We need the piece that carries a robot's hand or gripper on its last wrist drive. That drive's axis runs fore and aft; its output face looks forward at y = -26 and has a 13 mm pilot, 1.5 mm high, a 2.5 mm dowel and six M3 threads on a 26 mm circle. The tool sits 54 mm below the axis, facing down and centred under y = 0, with four M5 threads on a 31.5 mm circle. Between them the wrist's body swings, 31.5 mm in radius about the axis. The tool's load is 7 kg in any direction, and the drive can give 30 N m.

The load has to go round the wrist's body, from a vertical face in front to a level face below, so the part is an angle. I mill it from one block of 7075, because a joint at the corner would need room that the tool's screws want.

The upright plate is 7 mm thick. The drive's M3 heads sink into it, with 2.5 mm of metal under them, and lie below the front face. With 7 kg pulling square to the plate, the moment at the lowest screws is 69 N x 0.043 m = 3 N m, or roughly 12 MPa in the full thickness left beside the screw heads, so strength is ample.

The flange below is 8 mm thick, 54 mm wide and round at the back. Its top lies 46 mm under the axis, which leaves 14.5 mm below the wrist's body for the M5 heads. The front edge is chamfered 2 mm. Two shallow round marks sit low on the front.

The model, in OpenSCAD:

```openscad
// Hand bracket.

$fn = 96;
eps = 0.01;

HAND_DROP = 54;

// the wrist's drive
PILOT = 13;
BOLT_CIRCLE = 26;
BOLT_GRIP = 2.5;
BOLT_CLEARANCE = 3.4;
BOLT_HEAD = 6;  // counterbore
DOWEL = 2.5;
DOWEL_LENGTH = 6;
DOWEL_PLAY = 0.1;  // of a drive's dowels in its links: the bore or the pilot centres it, and they only take torque
PILOT_HEIGHT = 1.5;
BOLT_ANGLES = [30:60:330];

WRIST_YAW_FACE = -26;
HAND_PLATE_T = 7;
HAND_FLANGE_T = 8;
HAND_FLANGE_D = 54;
HAND_MARKS = [for (x = [-9, 9]) [x, -48]];
HAND_MARK_D = 5;
HAND_MARK_DEPTH = 3;
HAND_SCREW_CIRCLE = 31.5;  // ISO 9409-1-31.5-4-M5 circle
HAND_SCREW_CLEARANCE = 5.5;
BEVEL = 2;

r = HAND_FLANGE_D / 2;

function unit(v) = v / norm(v);

// Points of the arc that rounds a corner, counterclockwise.
function turn(before, here, after, radius, steps = 24) =
    let (back = unit(before - here),
         on = unit(after - here),
         half = acos(back * on) / 2,
         inward = unit(back + on),
         centre = here + inward * radius / sin(half),
         middle = atan2(-inward[1], -inward[0]),
         sweep = 180 - 2 * half)
    [for (i = [0:steps])
        let (a = middle + sweep * (i / steps - 0.5))
        centre + radius * [cos(a), sin(a)]];

// Corners of a shape that is symmetric in u, from those of its +u side.
function both(half) = concat(half,
    [for (i = [len(half) - 1:-1:0]) [-half[i][0], half[i][1], half[i][2]]]);

// A face from corners [u, v, radius], counterclockwise; radius 0 is sharp.
module outline(corners) {
    n = len(corners);
    points = [for (c = corners) [c[0], c[1]]];
    polygon([for (k = [0:n - 1])
        each corners[k][2] == 0
            ? [points[k]]
            : turn(points[(k + n - 1) % n], points[k], points[(k + 1) % n], corners[k][2])]);
}

module plate_outline() {
    outline(both([[r, -HAND_DROP, 0], [r, -36, 30], [18, 19, 18]]));
}

// x stays, y points up, z goes from the wrist's face to the plate's front
module on_wrist_face() {
    translate([0, WRIST_YAW_FACE, 0]) rotate([90, 0, 0]) children();
}

module plate() {
    on_wrist_face() hull() {
        linear_extrude(HAND_PLATE_T - BEVEL) plate_outline();
        linear_extrude(HAND_PLATE_T) offset(delta = -BEVEL) plate_outline();
    }
}

module flange() {
    translate([0, 0, -HAND_DROP])
        linear_extrude(HAND_FLANGE_T)
            outline(both([[r, WRIST_YAW_FACE - 1, 0], [r, r, r - 0.1]]));
}

// The pilot's recess, screw holes with counterbores, and dowel hole.
module output_seat() {
    on_wrist_face() rotate(90) {
        translate([0, 0, -eps])
            cylinder(d = PILOT, h = PILOT_HEIGHT + 0.3 + eps);
        translate([-BOLT_CIRCLE / 2, 0, -eps])
            cylinder(d = DOWEL + DOWEL_PLAY, h = DOWEL_LENGTH / 2 + eps);
        for (a = BOLT_ANGLES) rotate(a) translate([BOLT_CIRCLE / 2, 0, 0]) {
            translate([0, 0, -eps])
                cylinder(d = BOLT_CLEARANCE, h = HAND_PLATE_T + 2 * eps);
            translate([0, 0, BOLT_GRIP])
                cylinder(d = BOLT_HEAD, h = HAND_PLATE_T - BOLT_GRIP + eps);
        }
    }
}

module hand_screw_holes() {
    for (a = [45:90:315])
        rotate(a) translate([HAND_SCREW_CIRCLE / 2, 0, -HAND_DROP - eps])
            cylinder(d = HAND_SCREW_CLEARANCE, h = HAND_FLANGE_T + 2 * eps);
}

module hand_marks() {
    on_wrist_face()
        for (p = HAND_MARKS)
            translate([p[0], p[1], HAND_PLATE_T - HAND_MARK_DEPTH])
                cylinder(d = HAND_MARK_D, h = HAND_MARK_DEPTH + eps);
}

module hand_bracket() {
    difference() {
        union() {
            plate();
            flange();
        }
        output_seat();
        hand_screw_holes();
        hand_marks();
    }
}

hand_bracket();
```
